- Joins motor and diaphragm of a small air pump inside a hand grip, where space is tight.
- Datum: where the shaft's axis (y) crosses the diaphragm's axis (z).
- Motor: 20.1 mm can, flattened to 15.1 mm along z. Its front face is at y = 6.5, with a boss 6.1 mm across and 1.6 mm high and M2 threads at x = ±6.2. It gives 1 W at 6000 rpm.
- Diaphragm: its rim, 14 to 16.8 mm across and 1.25 mm thick, rests at z = 13.55 and must be squeezed to 1.0 mm.
- The next plate, 19 x 22 mm, lies on top at z = 14.55. Its 2.2 mm tapping screws stand on a 14 x 17 mm grid and reach down to z = 8.35; it has 1.65 mm locating holes at x = ±3.6, y = -9.2.
- A rod's eye swings up to z = 5.8 and its shank passes to the diaphragm.
- Foam pads, squeezed to 1.4 mm, fill the sides between ribs 21.8 mm apart.
- 5 to 40 °C; 30,000 a year.

If the distance from shaft to diaphragm is off, the rubber no longer rests at mid-stroke. One ABS moulding therefore holds both, with no joint between them. Torque is small: 1 W / 628 rad/s = 1.6 N mm.

- **Motor end:** a 2 mm shelf takes the two M2 screws, and a 6.3 mm hole centres the motor's boss. A sleeve 10 mm long steadies the can, with 0.1 mm of play a side next to the shelf. Its wall is only 1.5 mm, to save room in the grip.
- **Diaphragm end:** a recess 17.2 mm across and 1.0 mm deep sets the rim's squeeze at 20% once the plates meet, however hard the screws are driven. The spare 0.2 mm a side gives the rubber somewhere to go.
- **Plate:** it starts at z = 7.55, which clears the rod's eye by 1.75 mm. It is 19 mm wide, which leaves 1.4 mm a side for the foam.
- **Dowels:** both stand at one end, so the next plate fits only one way round.
- **Screws:** the sleeve's wall would close the two pilot holes at y = 8.5 below z = 9.2, but the screws reach z = 8.35. Their points would strike solid ABS 0.8 mm early, so the plates might not meet and the rim might leak. Both holes therefore run on, 1.7 mm across, through the sleeve's wall into the motor's room; the points end 0.8 mm short of the can.

The model, in FreeCAD:

```python
"""Pump bracket."""

import math
import FreeCAD as App
import Part
from FreeCAD import Vector

DRAFT = 0.6
PILOT_D = 1.75
SCREW_CLEAR = 2.5
MOTOR_D = 20.1
MOTOR_FLATS = 15.1
MOTOR_Y = 6.5
MOTOR_HOLES = (6.2, -6.2)
SLEEVE_WALL = 1.6
SLEEVE_LONG = 10
STACK, SCREW_GRID, DOWELS, DOWEL_D = (19, 22), (14, 17), [(3.6, -9.2), (-3.6, -9.2)], 1.5
CHAMBER_D = 14
DIAPHRAGM_D = 16.8
DIAPHRAGM_SEAT = 1
SHELF_Y, BRACKET_Z = MOTOR_Y - 2, MOTOR_FLATS / 2
DIAPHRAGM_Z = BRACKET_Z + 6
CHAMBER_Z = DIAPHRAGM_Z + DIAPHRAGM_SEAT


def post(d, high, taper=DRAFT):
    """A drafted pin along z, d across at its foot."""
    return Part.makeCone(d / 2, d / 2 - high * math.tan(math.radians(taper)), high)


def motor_outline(more, y):
    """The motor's flatted circle, `more` larger all round, at y."""
    r, h = MOTOR_D / 2 + more, MOTOR_FLATS / 2 + more
    x = math.sqrt(r**2 - h**2)
    a, b, c, d = Vector(x, y, -h), Vector(x, y, h), Vector(-x, y, h), Vector(-x, y, -h)
    return Part.Wire([
        Part.Arc(a, Vector(r, y, 0), b).toShape(),
        Part.makeLine(b, c),
        Part.Arc(c, Vector(-r, y, 0), d).toShape(),
        Part.makeLine(d, a),
    ])


def motor_can(more, y0, y1, taper=0):
    """The motor's flatted outline, `more` larger all round, along the pump's y."""
    end = more - (y1 - y0) * math.tan(math.radians(taper))
    return Part.makeLoft([motor_outline(more, y0), motor_outline(end, y1)], True, True)


def stack_outline(inset, z):
    """The stack's rounded rectangle, `inset` smaller all round, at z."""
    x, y = STACK[0] / 2 - 2, STACK[1] / 2 - 2
    corners = [(x, y, 0), (-x, y, 90), (-x, -y, 180), (x, -y, 270)]
    arcs = [Part.makeCircle(2 - inset, Vector(cx, cy, z), Vector(0, 0, 1), a, a + 90) for cx, cy, a in corners]
    edges = []
    for arc, following in zip(arcs, arcs[1:] + arcs[:1]):
        edges += [arc, Part.makeLine(arc.Vertexes[-1].Point, following.Vertexes[0].Point)]
    return Part.Wire(edges)


def stack_plate(thick, hole=SCREW_CLEAR):
    """One layer of the pump's stack."""
    inset = thick * math.tan(math.radians(DRAFT)) if thick > 3 else 0
    plate = Part.makeLoft([stack_outline(0, 0), stack_outline(inset, thick)], True, True)
    for x in (-SCREW_GRID[0] / 2, SCREW_GRID[0] / 2):
        for y in (-SCREW_GRID[1] / 2, SCREW_GRID[1] / 2):
            plate = plate.cut(post(hole, thick, -DRAFT).translated(Vector(x, y, 0)))
    return plate


def dowels():
    """Two pins at one end of the stack, so that its plates go together one way only."""
    return [post(DOWEL_D, 1.5, 3).translated(Vector(x, y, 0)) for x, y in DOWELS]


bracket = stack_plate(CHAMBER_Z - BRACKET_Z, PILOT_D - 0.1).translated(Vector(0, 0, BRACKET_Z))
bracket = bracket.multiFuse([dowel.translated(Vector(0, 0, CHAMBER_Z)) for dowel in dowels()])
sleeve = motor_can(SLEEVE_WALL, SHELF_Y, MOTOR_Y + SLEEVE_LONG, -DRAFT)
r, seat = CHAMBER_D / 2, DIAPHRAGM_D / 2 + 0.2
bracket = bracket.cut(Part.makeCone(r - 0.1, r, DIAPHRAGM_Z - BRACKET_Z, Vector(0, 0, BRACKET_Z)))
bracket = bracket.cut(Part.makeCylinder(seat, DIAPHRAGM_SEAT, Vector(0, 0, DIAPHRAGM_Z)))
bracket = bracket.fuse(sleeve).removeSplitter()
bracket = bracket.cut(motor_can(0.1, MOTOR_Y, MOTOR_Y + SLEEVE_LONG, -DRAFT))
bracket = bracket.cut(Part.makeCylinder(3.15, MOTOR_Y + 1, Vector(0, 0, 0), Vector(0, 1, 0)))  # centres the motor's boss
for x in MOTOR_HOLES:
    bracket = bracket.cut(Part.makeCylinder(1.2, MOTOR_Y + 1, Vector(x, 0, 0), Vector(0, 1, 0)))
for x in (-SCREW_GRID[0] / 2, SCREW_GRID[0] / 2):  # these pilot holes run on through the sleeve's wall, for the screws' points
    pilot = post(PILOT_D - 0.1, CHAMBER_Z - BRACKET_Z + 2, -DRAFT)
    bracket = bracket.cut(pilot.translated(Vector(x, SCREW_GRID[1] / 2, BRACKET_Z - 1.5)))

result = bracket.removeSplitter()
Part.show(result)
```
